Could you take on the blade of a three-blade wind rotor, 2.2 m across? It runs at about 700 rpm in a 14 m/s wind, clockwise seen from upwind.

Radii are from the rotor's axis, heights from the hub's front face, upwind positive. The hub has a flat arm, 54 mm wide, out to radius 200, with M8 bolts at 45, 85, 145 and 190 mm. A central washer needs everything inside radius 28. Up to radius 83 the root passes through a notch in the nose cone, 22.6 mm high, 50.6 mm wide at the hub's face and 49.4 mm at its top, where the corners have a 6 mm radius. The mast's front is 258 mm behind the hub's face.

Loads: 120 N of wind while running, an outward pull of 2.5 kN at 800 rpm, and a 52.5 m/s gust when parked. Sun, rain and frost. We need 4,500 a year. Our injection presses leave voids in sections over 8 mm, and nobody here laminates by hand.

Stiffness toward the mast asks for a thick blade, and our injection presses can't fill one. So it is pressed solid in a heated mould from sheet moulding compound with 30% glass.

The aerofoil is 10.5 mm thick inboard and 4 mm at the tip, and its chord shrinks from about 140 to 35 mm. The parked gust then bends it to roughly 35 MPa along its middle. The twist falls from 15° to 2°, as the blade's own speed grows outward. The tip lies some 30 mm upwind of the hub's face, which adds clearance to the mast.

The root is 50 × 22 mm and starts at radius 30. It is cored from behind to walls of about 5 mm, with a spine, webs and a 24 mm boss at each bolt. Each boss is faced to 20.1 mm and drilled 11 mm for a 20 mm steel sleeve, which takes the bolt's force once the compound settles. Two flutes carry the coring smoothly into the aerofoil.

The model, in build123d:

```python
"""Blade."""

import functools
import math
from itertools import pairwise
from build123d import *

DRAFT = 1
ARM_R = 200
BLADE_BOLT_RS = (45, 85, 145, 190)
TIP_R, BLADE_L, TIP_CORNER = 1100, 1070, 6
ROOT_R = TIP_R - BLADE_L
ROOT_W, ROOT_T = 50, 22
ROOT_WALL, ROOT_SPINE, ROOT_WEB, ROOT_CORNER = 4.5, 4, 3, 1
ROOT_BOSS_D, ROOT_SEAT_D, ROOT_NIP = 24, 25, 0.1
LIMITER_D = 11
LIMITER_L = 20
ROOT_SEAT_Z = LIMITER_L + ROOT_NIP
BLADE_T, THICKEST = 10.5, (0.25, 0.33)  # a solid aerofoil with 30% glass fibre
CAMBER_SKEW = 0.8  # brings the camber's crest forward to 0.4 of the chord
BLADE_ROWS = [
    (ARM_R, -ROOT_W / 2, 0, ARM_R, ROOT_W / 2, 0, 0, ROOT_WALL, 0, 0.01, 0.99, ROOT_T),
    (203, -25.1, 0.5, 203, 25.1, 0, 0.1, ROOT_WALL, 0, 0.01, 0.99, ROOT_T),
    (218, -27.5, 9, 218, 28.5, 1, 2.5, 6.5, 0.15, 0.03, 0.93, 22.5),
    (232, -34, 24, 235, 39, 2, 7, 9.5, 0.35, 0.14, 0.74, 23),
    (242, -43, 34, 246, 59, 0, 9.5, BLADE_T, 0.45, 0.21, 0.58, 22.5),
    (252, -50, 37, 250, 80, -1, 10, BLADE_T, 0.5, 0.24, 0.48, 20.5),
    (265, -51, 36, 257, 87, 0, 10, BLADE_T, 0.5, 0.25, 0.4, 18),
    (300, -46.5, 32.5, 286, 80, 4.5, 9.5, BLADE_T, 0.5, *THICKEST, 0),
    (340, -43, 29.5, 330, 70.5, 8, 9, BLADE_T, 0.5, *THICKEST, 0),
    (430, -35, 24.5, 430, 54.5, 12.5, 7.5, 10, 0.5, *THICKEST, 0),
    (560, -30, 22.5, 560, 39.5, 16, 5.4, 9, 0.5, *THICKEST, 0),
    (730, -30, 23.5, 730, 24.5, 20, 3.2, 7, 0.5, *THICKEST, 0),
    (900, -30.5, 26.5, 900, 12.5, 24.5, 2, 5.2, 0.5, *THICKEST, 0),
    (TIP_R - TIP_CORNER, -31.5, 32, TIP_R - TIP_CORNER, 4, 31, 1.2, 4, 0.5, *THICKEST, 0),
]
BLADE_SHAPE = [
    [(0, 0, 0), (0.015, 0.35, 0), (0.14, 0.68, 0), (0.45, 0.93, 0), (0.85, 1, 0.05)],
    [(0, 1, 0.2), (0.01, 1, 0.5), (0.03, 1, 0.85), (0.12, 1, 1), (0.3, 1, 1), (0.7, 1, 1), (0.88, 1, 1), (0.97, 1, 0.85), (0.99, 1, 0.5), (1, 1, 0.2)],
    [(0.08, 0.98, 0.05), (0.25, 0.86, 0), (0.5, 0.58, 0), (0.8, 0.27, 0), (0.99, 0.12, 0), (1, 0, 0)],
]
FLUTE_ROWS = [
    (BLADE_BOLT_RS[-1] + ROOT_WEB / 2, (-18.5, 16, 16), (18.5, 16, 16)), (205, (-18.5, 16, 16), (18.5, 16, 16)),
    (222, (-18, 15, 15), (18, 13.5, 14.5)), (236, (-16.5, 14.5, 13.5), (16.5, 9, 12)),
    (248, (-13, 13, 11), (13, 5, 9)), (260, (-8, 8.5, 7), (8, 3, 5.5)),
]
FLUTE_OUTER_ROUND, FLUTE_INNER_R = 0.55, 1.5  # the outer corner's radius as a share of the flute's width
STANDING = (Align.CENTER, Align.CENTER, Align.MIN)


def outline(corners, plane=Plane.XY):
    """A polygon through corners (u, v) or (u, v, radius)."""
    with BuildSketch(plane) as sketch:
        points = [corner[:2] for corner in corners]
        clockwise = sum((b[0] - a[0]) * (b[1] + a[1]) for a, b in pairwise(points + points[:1])) > 0
        Polygon(*(points[::-1] if clockwise else points), align=None)
        for u, v, *radius in corners:
            if any(radius):
                fillet(sketch.vertices().sort_by_distance((u, v, 0))[0], radius[0])
    return sketch.sketch


def polar(radius, angle):
    return radius * math.cos(math.radians(angle)), radius * math.sin(math.radians(angle))


def faired(rows, steps, between):
    """The rows and others between them, on curves that pass through them without overshoot."""
    rates = [[(v - u) / step for u, v in zip(a, b)] for (a, b), step in zip(pairwise(rows), steps)]
    slopes = [rates[0], *([2 * p * q / (p + q) if p * q > 0 else 0 for p, q in zip(a, b)] for a, b in pairwise(rates)), rates[-1]]
    out = []
    for k, step in enumerate(steps):
        for t in (i / (between + 1) for i in range(between + 1)):
            out.append([
                (1 + 2 * t) * (1 - t) ** 2 * a + t * (1 - t) ** 2 * step * p + t * t * (3 - 2 * t) * b + t * t * (t - 1) * step * q
                for a, b, p, q in zip(rows[k], rows[k + 1], slopes[k], slopes[k + 1])
            ])
    return [*out, rows[-1]]


def blade_curves(row):
    """The upwind and the downwind side of one section, each from the leading to the trailing edge."""
    lead, trail = Vector(row[:3]), Vector(row[3:6])
    camber, thickness, behind, full_from, full_to, top = row[6:]
    front, back = [], []
    for (start, end), stretch in zip(pairwise((0, full_from, full_to, 1)), BLADE_SHAPE):
        for along, thick, high in stretch:
            u = start + along * (end - start)
            middle = lead + (trail - lead) * u - (0, 0, 4 * camber * u * (1 - u) * (1 + CAMBER_SKEW * (0.5 - u)))
            face = middle + (0, 0, (1 - behind) * thick * thickness)
            front.append(face + (0, 0, high * max(top - face.Z, 0)))
            back.append(middle - (0, 0, behind * thick * thickness))
    last = len(front) - 3
    return [Edge.make_bspline(side, [0, 0, 0, *range(last + 1), last, last, last], 3) for side in (front, back)]


def blade_rows():
    steps = [max(math.dist(a[:3], b[:3]), math.dist(a[3:6], b[3:6])) for a, b in pairwise(BLADE_ROWS)]
    return faired(BLADE_ROWS, steps, 2)


def tip_rows():
    """Sections that round the tip's corners."""
    x, lead_y, lead_z, _, trail_y, trail_z, camber, thickness, *others = BLADE_ROWS[-1]
    rows = []
    for angle in (0, 25, 50, 75):
        across, along = polar(TIP_CORNER, angle)
        end, inset = x + along / math.sin(math.radians(75)), TIP_CORNER - across
        rows.append((end, lead_y + inset, lead_z, end, trail_y - inset, trail_z, camber, thickness - inset / 3, *others))
    return rows


def root_pockets():
    """They core the root out from behind, between a spine and a boss and cross web at each bolt."""
    start, end = ROOT_R + ROOT_SPINE, BLADE_BOLT_RS[-1]
    with BuildPart() as pockets:
        with BuildSketch() as plan:
            with Locations(((start + end) / 2, 0)):
                Rectangle(end - start, (ROOT_W - 1) / 2 - ROOT_WALL, align=(Align.CENTER, Align.MIN))
                Rectangle(end, ROOT_SPINE, mode=Mode.SUBTRACT)
            with Locations(*[(radius, 0) for radius in BLADE_BOLT_RS]):
                Rectangle(ROOT_WEB, ROOT_W, mode=Mode.SUBTRACT)
                Circle(ROOT_BOSS_D / 2, mode=Mode.SUBTRACT)
            fillet(plan.vertices(), ROOT_CORNER + 0.5)
        extrude(amount=ROOT_T - ROOT_WALL, taper=DRAFT)
        fillet(pockets.edges().group_by(Axis.Z)[-1], ROOT_CORNER)
        mirror(about=Plane.XZ)
    return pockets.part


def flute_section(x, outer, outer_floor, inner_floor):
    side, below, lean = math.copysign(1, outer), -8, 0.3
    inner = side * ROOT_SPINE / 2
    hollow = FLUTE_OUTER_ROUND * abs(outer - inner)
    corners = [(inner - side * lean, below), (outer + 3 * side * lean, below), (outer, outer_floor, hollow), (inner, inner_floor, FLUTE_INNER_R)]
    return outline(corners, Plane(Pos(x, 0, 0) * Plane.YZ.rotated((0, 2 * DRAFT, 0)).location))


def neck_flutes():
    """They run out into the aerofoil, on both sides of the spine."""
    with BuildPart() as flutes:
        for k in range(2):
            loft([flute_section(x, *sides[k]) for x, *sides in FLUTE_ROWS])
        with BuildSketch(), Locations((BLADE_BOLT_RS[-1], 0)):
            Circle(ROOT_BOSS_D / 2)
        extrude(amount=ROOT_T, taper=-DRAFT, mode=Mode.SUBTRACT)
    return flutes.part


@functools.cache
def blade_outside():
    front, _ = blade_curves(BLADE_ROWS[0])
    root = Face(Wire([front, Edge.make_line(front @ 1, front @ 0)]))
    with BuildPart() as blade:
        loft([Face(Wire(blade_curves(row))) for row in blade_rows()])
        loft([Face(Wire(blade_curves(row))) for row in tip_rows()])
        extrude(root, ARM_R - ROOT_R, dir=(-1, 0, 0))
    return blade.part


def root_draft():
    with BuildPart() as wedge:
        extrude(outline([(ROOT_R - 1, 0), (ROOT_R, 0), (ROOT_R + 1, 2 * ROOT_T), (ROOT_R - 1, 2 * ROOT_T)], Plane.XZ), ROOT_W, both=True)
    return wedge.part


with BuildPart() as blade:
    add(blade_outside())
    for room in (root_draft(), root_pockets(), neck_flutes()):
        add(room, mode=Mode.SUBTRACT)
    with Locations(*[(radius, 0, ROOT_SEAT_Z) for radius in BLADE_BOLT_RS]):
        Cylinder(ROOT_SEAT_D / 2, ROOT_WALL, align=STANDING, mode=Mode.SUBTRACT)
        Hole(LIMITER_D / 2)

result = blade.part
```
